A satellite's light detectors must be shut off now and then. A small stepper swings this part in and out of the light. Origin: on the motor's axis, at the lowest level allowed for the moving part; z points away from the motor.

- Motor shaft: 5 mm with a flat, reaching z = 11. Torque 0.03 N m, swing 60 degrees at 90 deg/s.
- Light: a round beam, up to 25 mm across, parallel to the shaft and 50 mm from it.
- Closed, it must cover the beam fully; open, it must be clear of it.
- Another moving blade crosses the beam at z = 8 to 11.
- It must reflect little light, and work in any position on the ground.
- One a year.

A blade on a hub, milled in one piece from 6061-T6 and black anodised, avoids a joint that could slip.

The blade is 3 mm thick, 28 mm wide and round-ended, and reaches 65 mm from the axis. It overlaps the 25 mm beam by 1.5 mm at the sides and 2.5 mm at the tip. After a 60 degree swing the beam's centre lies 50 × sin 60° = 43 mm from the blade's centreline, so almost 17 mm stay free. The other blade passes 5 mm above.

The hub is 14 mm across and rises to z = 11, which uses all of the shaft. A radial M3 hole at z = 7 takes a set screw onto the flat.

The part weighs about 18 g. With the shaft level, its weight asks roughly 0.004 N m, a seventh of what the motor gives.

The model, in FreeCAD:

```python
"""Shutter paddle."""

import FreeCAD as App
import Part
from FreeCAD import Vector

BOND = 0.1

PADDLE_ARM = 50

window_d = 0

# Blade: a slot 28 wide and PADDLE_ARM + 23 long
r = 28 / 2
middle = PADDLE_ARM / 2 + 3.5
half = (PADDLE_ARM + 23) / 2
x0 = middle - half + r
x1 = middle + half - r
outline = Part.Wire([
    Part.LineSegment(Vector(x0, -r, 0), Vector(x1, -r, 0)).toShape(),
    Part.Arc(Vector(x1, -r, 0), Vector(x1 + r, 0, 0), Vector(x1, r, 0)).toShape(),
    Part.LineSegment(Vector(x1, r, 0), Vector(x0, r, 0)).toShape(),
    Part.Arc(Vector(x0, r, 0), Vector(x0 - r, 0, 0), Vector(x0, -r, 0)).toShape(),
])
paddle = Part.Face(outline).extrude(Vector(0, 0, 3))

# Hub with its bore
paddle = paddle.fuse(Part.makeCylinder(14 / 2, 11 - 3, Vector(0, 0, 3))).removeSplitter()
paddle = paddle.cut(Part.makeCylinder(5 / 2, 11))

# Radial hole from the -x side of the hub into the bore
paddle = paddle.cut(Part.makeCylinder(3 / 2, 8, Vector(-8, 0, 7), Vector(1, 0, 0)))

if window_d:
    paddle = paddle.cut(Part.makeCylinder((window_d + BOND) / 2, 3, Vector(PADDLE_ARM, 0, 0)))

result = paddle
Part.show(result)
```
